This piece holds a signal tower's 25 mm pole upright on a machine panel and anchors its 6.7 mm cable. Heights count from its underside, which lies on a 1.5 mm gasket. Four brass M4 inserts, 10 long with a 6 mm knurl, stand on the panel on a 54 mm circle. The panel's central cable hole is 18 mm, and a 3.6 mm cable tie must be fitted through it from below. A plastic liner with a 19.6 mm bore stands in the pole, from 2.5 high upward. A snap-on cover has a 67.2 mm bore with a 66.2 mm bead at 6.6 high; its inside falls from 18.5 high at radius 15 to 13.5 at radius 33.5. A push on the tower puts 18.1 N m into the pole's socket and up to 346 N on an insert. The panel is hosed, from -25 to +50 °C, and water under the cover must drain. We need 20,000 a year.

The pole's moment decides the middle. A socket 16 mm deep sees 6 x 18,100 / (25 x 16²) = 17 MPa, which polycarbonate carries. Its bore starts at 25.2 mm, leaving 0.1 mm a side for adhesive, and opens with draft.

Eight ribs tie the 3 mm hub wall to the rim and to four 11 mm bosses. The insert holes are blind, so no water passes them. Over 8.5 mm of knurl, 346 N is about 2.2 MPa in shear. Ridges 0.3 mm high round the cable hole and each insert squeeze the gasket by 20 per cent.

Four ramped catches reach radius 33.5, 0.4 mm behind the cover's bead. Slots, 3 mm wide at the floor, drain the pockets.

A bridge beside the cable has a 4.5 mm tab between two slots, with a lip that keeps the tie on. The slots open downward, so the piece is injection moulded between two plates without slides.

The part in FreeCAD (millimetres):

```python
"""Foot."""

import math
import FreeCAD as App
import Part
from FreeCAD import Vector

DRAFT = 0.6
SLOPE = math.tan(math.radians(DRAFT))
CABLE_R = 9
RIB_T = 1.5
POLE_D = 25
GRIP, BOND_LINE, HUB_WALL, LEAD_IN = 16, 0.1, 3, 0.4  # the ends are bonded and sealed in their sockets
SILL_T = 2.5
PLATE_T = 3.5
RIDGE_R, RIDGE_BOLT_R, RIDGE_H = 19, 4, 0.3  # sealing ridges squeeze the gasket by 20 %
FOOT_R, RIM_H, RIM_R = 33, 12, 30.5
FOOT_RIBS, FOOT_RIB_T, DRAIN_W = 8, 2.6, 3
CATCHES, CATCH_R, CATCH_Z, CATCH_ARC, CATCH_RAMP = 4, 33.5, 7.2, 12, math.tan(math.radians(35))  # the cover snaps over them
BOLT_CIRCLE = 54
INSERT_D = 6
INSERT_BOSS_D = 11
INSERT_HOLE = INSERT_D - 0.4  # as moulded; the hot knurl melts its way in
SHROUD_R = 35
HUB_BORE_R = POLE_D / 2 + BOND_LINE
HUB_R, HUB_MOUTH_R, HUB_END_R = HUB_BORE_R + HUB_WALL, HUB_BORE_R + GRIP * SLOPE, HUB_BORE_R + HUB_WALL - 0.5
CABLE_D = 6.7
BRIDGE_Y, BRIDGE_T, BRIDGE_H, BRIDGE_DRAFT = CABLE_D / 2 + 0.1, 2.6, 10, 3  # tie bridge across the foot's wire hole
TAB_W, TAB_LIP, TAB_LIP_H, TIE_SLOT_W, TIE_SLOT_H = 4.5, 1, 1.5, 2.4, 4.6  # its tab and slots, for a 3.6 mm tie
ORIGIN = Vector(0, 0, 0)
Z_AXIS = Vector(0, 0, 1)


def polar(r, angle, z=0):
    return Vector(r * math.cos(math.radians(angle)), r * math.sin(math.radians(angle)), z)


def polygon(points):
    return Part.Face(Part.makePolygon(points + points[:1]))


def turned(*points, arc=360):
    """Solid of revolution from (r, z) corners."""
    return polygon([Vector(r, 0, z) for r, z in points]).revolve(ORIGIN, Z_AXIS, arc)


def toward(start, end):
    """Point 1 mm from start on the way to end."""
    return start + (end - start).normalize()


def arc_edge(centre, start, end):
    """The shorter arc from start to end."""
    middle = (start - centre + end - centre).normalize() * (start - centre).Length
    return Part.Arc(start, centre + middle, end).toShape()


def pocket(r0, r1, rib_t, boss_d, drain, z):
    """Outline with 1 mm round corners between a rib on +x and the next; a boss stands on the first, and a drain leads out."""
    step = 360 / FOOT_RIBS
    axis, boss = Vector(0, 0, z), Vector(BOLT_CIRCLE / 2, 0, z)
    off, reach = rib_t / 2 + 1, boss_d / 2 + 1

    # centres of the round corners
    inner = math.degrees(math.asin(off / (r0 + 1)))
    outer = step - math.degrees(math.asin(off / (r1 - 1)))
    beside = math.degrees(math.acos(((r1 - 1) ** 2 + boss.x ** 2 - reach ** 2) / (2 * (r1 - 1) * boss.x)))
    hub_1 = polar(r0 + 1, inner, z)
    boss_1 = boss + Vector(-math.sqrt(reach ** 2 - off ** 2), off, 0)
    boss_2 = polar(r1 - 1, beside, z)
    rim_2 = polar(r1 - 1, outer, z)
    hub_2 = polar(r0 + 1, step - inner, z)
    to_rib_1, to_rib_2 = polar(1, -90), polar(1, step + 90)

    # the drain cuts through the outer arc
    way = 210 / FOOT_RIBS
    spread = math.degrees(math.asin(drain / 2 / r1))
    drain_points = [
        polar(r1, way - spread, z),
        polar(SHROUD_R, way, z) + polar(drain / 2, way - 90),
        polar(SHROUD_R, way, z) + polar(drain / 2, way + 90),
        polar(r1, way + spread, z),
    ]

    edges = [
        Part.makeLine(hub_1 + to_rib_1, boss_1 + to_rib_1),
        arc_edge(boss_1, boss_1 + to_rib_1, toward(boss_1, boss)),
        arc_edge(boss, toward(boss_1, boss), toward(boss_2, boss)),
        arc_edge(boss_2, toward(boss_2, boss), polar(r1, beside, z)),
        arc_edge(axis, polar(r1, beside, z), drain_points[0]),
        Part.makeLine(drain_points[0], drain_points[1]),
        Part.makeLine(drain_points[1], drain_points[2]),
        Part.makeLine(drain_points[2], drain_points[3]),
        arc_edge(axis, drain_points[3], polar(r1, outer, z)),
        arc_edge(rim_2, polar(r1, outer, z), rim_2 + to_rib_2),
        Part.makeLine(rim_2 + to_rib_2, hub_2 + to_rib_2),
        arc_edge(hub_2, hub_2 + to_rib_2, polar(r0, step - inner, z)),
        arc_edge(axis, polar(r0, step - inner, z), polar(r0, inner, z)),
        arc_edge(hub_1, polar(r0, inner, z), hub_1 + to_rib_1),
    ]
    return Part.Wire(edges)


def ridge(r):
    return turned((r - 0.6, 0), (r - 0.3, -RIDGE_H), (r + 0.3, -RIDGE_H), (r + 0.6, 0))


def foot_rooms():
    """Between the ribs, on both sides of each bolt"""
    outlines = []
    for z, grow in ((PLATE_T, 0), (SILL_T + GRIP, 0.25)):
        outlines.append(pocket(HUB_R - grow, RIM_R + grow, FOOT_RIB_T - 2 * grow, INSERT_BOSS_D - 2 * grow, DRAIN_W + 8 * grow, z))
    room = Part.makeLoft(outlines, True, True)
    pair = [room, room.mirror(ORIGIN, Vector(0, 1, 0))]
    return [r.rotated(ORIGIN, Z_AXIS, 45 + 90 * i) for i in range(4) for r in pair]


def bridge_wall():
    """Stands beside the cable, and inside the liner."""
    inset = BRIDGE_H * math.tan(math.radians(BRIDGE_DRAFT))
    wall = polygon([
        Vector(-HUB_R, BRIDGE_Y, 0),
        Vector(-HUB_R, BRIDGE_Y + BRIDGE_T, 0),
        Vector(-HUB_R, BRIDGE_Y + BRIDGE_T - inset, BRIDGE_H),
        Vector(-HUB_R, BRIDGE_Y + inset, BRIDGE_H),
    ]).extrude(Vector(2 * HUB_R, 0, 0))
    wall = wall.makeFillet(0.5, [e for e in wall.Edges if e.BoundBox.XLength > HUB_R])
    return wall.common(Part.makeCone(CABLE_R + 0.6, CABLE_R - 0.4, BRIDGE_H))


def tie_bridge():
    """A looped tie slides up the cable and over the lip of the tab between two slots, and is pulled tight from below"""
    tab_w = TAB_W - 0.5
    tab = Part.makeBox(tab_w, 2 * TAB_LIP, TAB_LIP_H, Vector(-tab_w / 2, BRIDGE_Y + BRIDGE_T - TAB_LIP, 0))
    bridge = bridge_wall().fuse(tab)
    height = TAB_LIP_H + TIE_SLOT_H
    for x in (-(TAB_W + TIE_SLOT_W) / 2, (TAB_W + TIE_SLOT_W) / 2):
        slot = polygon([
            Vector(x - TIE_SLOT_W / 2, 0, 0),
            Vector(x + TIE_SLOT_W / 2, 0, 0),
            Vector(x + TIE_SLOT_W / 2 - height * SLOPE, 0, height),
            Vector(x - TIE_SLOT_W / 2 + height * SLOPE, 0, height),
        ]).extrude(Vector(0, CABLE_R, 0))
        top_edges = [e for e in slot.Edges if e.BoundBox.YLength > CABLE_R / 2 and e.CenterOfMass.z > height / 2]
        bridge = bridge.cut(slot.makeFillet(0.5, top_edges))
    return bridge.removeSplitter()


top, root = SILL_T + GRIP, FOOT_R - 0.3
catch = turned((root, CATCH_Z - (CATCH_R - root) / CATCH_RAMP), (CATCH_R, CATCH_Z), (root, RIM_H - 1), arc=CATCH_ARC)

foot = turned((CABLE_R, 0), (FOOT_R - 0.1, 0), (FOOT_R, CATCH_Z), (FOOT_R - 0.1, RIM_H), (RIM_R + 1, RIM_H + 1.5), (HUB_END_R - 0.5, top),
              (HUB_MOUTH_R + LEAD_IN, top), (HUB_MOUTH_R, top - LEAD_IN), (HUB_BORE_R, SILL_T), (CABLE_R, SILL_T))
sill_corner = Vector(CABLE_R, 0, SILL_T)
foot = foot.makeFillet(0.5, [e for e in foot.Edges if len(e.Vertexes) == 1 and (e.Vertexes[0].Point - sill_corner).Length < 1e-5])
foot = foot.cut(foot_rooms())
foot = foot.fuse([catch.rotated(ORIGIN, Z_AXIS, 360 / CATCHES * i - CATCH_ARC / 2) for i in range(CATCHES)])
foot = foot.fuse(ridge(RIDGE_R))
foot = foot.fuse(tie_bridge())
foot = foot.fuse(Part.makeCylinder(RIB_T, RIDGE_H, Vector(-HUB_BORE_R, 0, -RIDGE_H)))  # gate pad
for i in range(4):
    bolt = polar(BOLT_CIRCLE / 2, 45 + 90 * i)
    foot = foot.fuse(ridge(RIDGE_BOLT_R).translated(bolt))
    foot = foot.cut(Part.makeCone(INSERT_HOLE / 2, INSERT_HOLE / 2 - RIM_H * SLOPE, RIM_H, bolt))

result = foot.removeSplitter()
Part.show(result)
```
